- Closes a pump's drive bay below and at one side, as control panel; carries the electronics.
- Datum: floor underside, under the shaft; x right, z forward, h up (mm). Floor points (x,z), panel points (z,h).
- Housing recess: x ±65.5, z −134.5 to 50.5; x ±47.5 back to z −152.5; x to 90.5, z −129.5 to 29; corners R2, but where the housing juts in, sharp at (±47.5,−134.5) and cut back clear of the tray elsewhere. Panel face x −89, z −127 to 29, h under 60.
- Housing threads M4: (±36,−143), (±36,44).
- Drive board, M3, 8 above floor: x −53/73, z −117/−47/23.
- Power module, M3, cooled through the floor: (42,−25.5), (42,5.5).
- Earths, M4: (−70,−116), (−12,−138).
- Snap-ins for 2 mm sheet: mains 27.5×20 (−110,31), USB 13×12 (−37,14).
- 15-way D: 27×10.5 (0,14); M3 posts ±16.65.
- Keys Ø11: (−72,15); h 39, z −72/−56/−40/−24/−8.
- Lamps Ø4.5: h 27.5, z −88 to 8, every 16.
- Panel board, M3, 4 behind panel: h 50, z −84/−32/16.
- Plugs push 50 N; 10 to 40 °C; 4,000 a year.

Floor and panel are one sheet with a single bend. The electronics then come out as a unit, and the panel is earthed through the floor without a joint.

The two snap-in sockets set the thickness at 2 mm. 5052-H32 takes the 2 mm inside bend radius without cracking and carries the power module's heat away. The sheet is painted, but floor and earth points are masked, since paint would hinder both heat and earthing.

A laser cuts the outline and all holes in the flat. The outline stays about 0.5 mm inside the housing's recess, except at two inner corners, (±47,−134), where the housing's corners are sharp. The fillets there are 1 mm, which clears the housing by 0.29 mm; the 2 mm of the other corners would run 0.12 mm into it. The lowest panel opening starts 8 mm up, 4 mm beyond the bend, so bending doesn't distort it. Key holes are 11.6 mm and lamp holes 5 mm, which leaves the keys free to move.

Standoffs and studs are pressed into plain holes, so no screw heads for them stand out below or on the panel.

A plug pushed into the mains inlet bends the panel: 50 N × 27 mm, taken by only 50 mm of its width, gives 40 MPa, well below yield.

The model, in CadQuery:

```python
"""Drive tray. The bay's floor, bent up into the control panel.

y runs up from the shaft, which lies 152 above the floor's underside: h = y + 152.
"""

import cadquery as cq

CLEAR = {3: 3.4, 4: 4.5, 5: 5.5, 6: 6.6, 8: 9}
NECK_X = 72
BASE_X = 94
BASE_Z = (-140, 56)
PANEL_X = -89
PANEL_Z = (-127, 29)
TOE_Z = -156
BULGE_X = 51
TRAY_Y, TRAY_T = -152, 2
TRAY_SCREWS = [(x, z) for x in (-36, 36) for z in (-143, 44)]
KEYS_AT = [(z, -113) for z in (-72, -56, -40, -24, -8)] + [(-72, -137)]  # z, y
LAMPS_AT = [(z, -124.5) for z in (-88, -72, -56, -40, -24, -8, 8)]
KEY_D, LAMP_D, PANEL_TOP = 11, 4.5, -93
MAINS_AT, USB_AT, DSUB_AT, JACK_PITCH = (-110, -121), (-37, -138), (0, -138), 33.3
JACKS_AT = [(DSUB_AT[0] + side * JACK_PITCH / 2, DSUB_AT[1]) for side in (-1, 1)]
PANEL_POSTS = [(-84, -102), (-32, -102), (16, -102)]
BOARD_POSTS = [(x, z) for x in (-53, 73) for z in (-117, -47, 23)]
MODULE_AT = (42, -10)
MODULE_STUDS = [(MODULE_AT[0], MODULE_AT[1] + side * 15.5) for side in (-1, 1)]
EARTH_STUDS = [(-70, -116), (-12, -138)]  # x, z: the inlet's own, and one for the bond at the tray's edge, where a spanner reaches
PLAN = cq.Plane((0, 0, 0), xDir=(1, 0, 0), normal=(0, -1, 0))  # (x, z) corners, drawn out downward


def tray_outline(gap=0):
    """(x, z) corners of the tray's floor, stepped like the housing's recess."""
    rear, front, right, neck, bulge = BASE_Z[0] + 11 - gap, BASE_Z[1] - 6 + gap, BASE_X - 4 + gap, NECK_X - 7 + gap, BULGE_X - 4 + gap
    first, last = PANEL_Z[0] + 0.5 - gap, PANEL_Z[1] - 0.5 + gap
    return [(PANEL_X, first), (-neck, first), (-neck, rear - 5), (-bulge, rear - 5), (-bulge, TOE_Z + 4 - gap), (bulge, TOE_Z + 4 - gap), (bulge, rear - 5), (neck, rear - 5), (neck, rear),
            (right, rear), (right, last), (neck, last), (neck, front), (-neck, front), (-neck, last), (PANEL_X, last)]


PANEL = cq.Plane((PANEL_X, 0, 0), xDir=(0, 0, 1), normal=(-1, 0, 0))  # the panel's face: (z, y), outward
TRAY_BEND, TRAY_CORNER, STANDOFF_D = 2, 2, 4.2
INNER_CORNER = 1  # at the housing's two sharp corners, which a 2 mm fillet would run into
MAINS_CUT, USB_CUT, DSUB_CUT = (27.5, 20), (13, 12), (27, 10.5)  # for IEC 60320 C14, USB B and a 15-way D plug


def floor_holes():
    return [(TRAY_SCREWS, CLEAR[4]), (BOARD_POSTS, STANDOFF_D), (MODULE_STUDS, 3), (EARTH_STUDS, 4)]


outer, first, last = TRAY_BEND + TRAY_T, tray_outline()[0][1], tray_outline()[-1][1]
bulge, step = tray_outline()[6]
inner_corners = cq.selectors.BoxSelector((-bulge - 1, TRAY_Y, step - 1), (bulge + 1, TRAY_Y + TRAY_T, step + 1))  # the two edges at the housing's sharp corners

floor = cq.Workplane(PLAN).workplane(offset=-TRAY_Y - TRAY_T)
tray = (
    floor.polyline([(max(x, PANEL_X + outer), z) for x, z in tray_outline()])
    .close()
    .extrude(TRAY_T)
    .edges("|Y and (not <X)")
    .edges(-inner_corners)
    .fillet(TRAY_CORNER)
    .edges(inner_corners)
    .fillet(INNER_CORNER)
)
for places, d in floor_holes():
    tray = tray.cut(floor.pushPoints(places).circle(d / 2).extrude(TRAY_T, combine=False))

panel = (
    cq.Workplane("XY", origin=(0, 0, first))
    .moveTo(PANEL_X + outer + 1, TRAY_Y)
    .lineTo(PANEL_X + outer, TRAY_Y)
    .tangentArcPoint((PANEL_X, TRAY_Y + outer), relative=False)
    .lineTo(PANEL_X, PANEL_TOP)
    .lineTo(PANEL_X + TRAY_T, PANEL_TOP)
    .lineTo(PANEL_X + TRAY_T, TRAY_Y + outer)
    .tangentArcPoint((PANEL_X + outer, TRAY_Y + TRAY_T), relative=False)
    .lineTo(PANEL_X + outer + 1, TRAY_Y + TRAY_T)
    .close()
    .extrude(last - first)
)
tray = tray.union(panel)

for places, d in ((KEYS_AT, KEY_D + 0.6), (LAMPS_AT, LAMP_D + 0.5), (PANEL_POSTS, STANDOFF_D), (JACKS_AT, 3.2)):
    tray = tray.cut(cq.Workplane(PANEL).pushPoints(places).circle(d / 2).extrude(-TRAY_T))
for place, size in ((MAINS_AT, MAINS_CUT), (USB_AT, USB_CUT), (DSUB_AT, DSUB_CUT)):
    tray = tray.cut(cq.Workplane(PANEL).center(*place).rect(*size).extrude(-TRAY_T).edges("|X").fillet(1))

result = tray
```
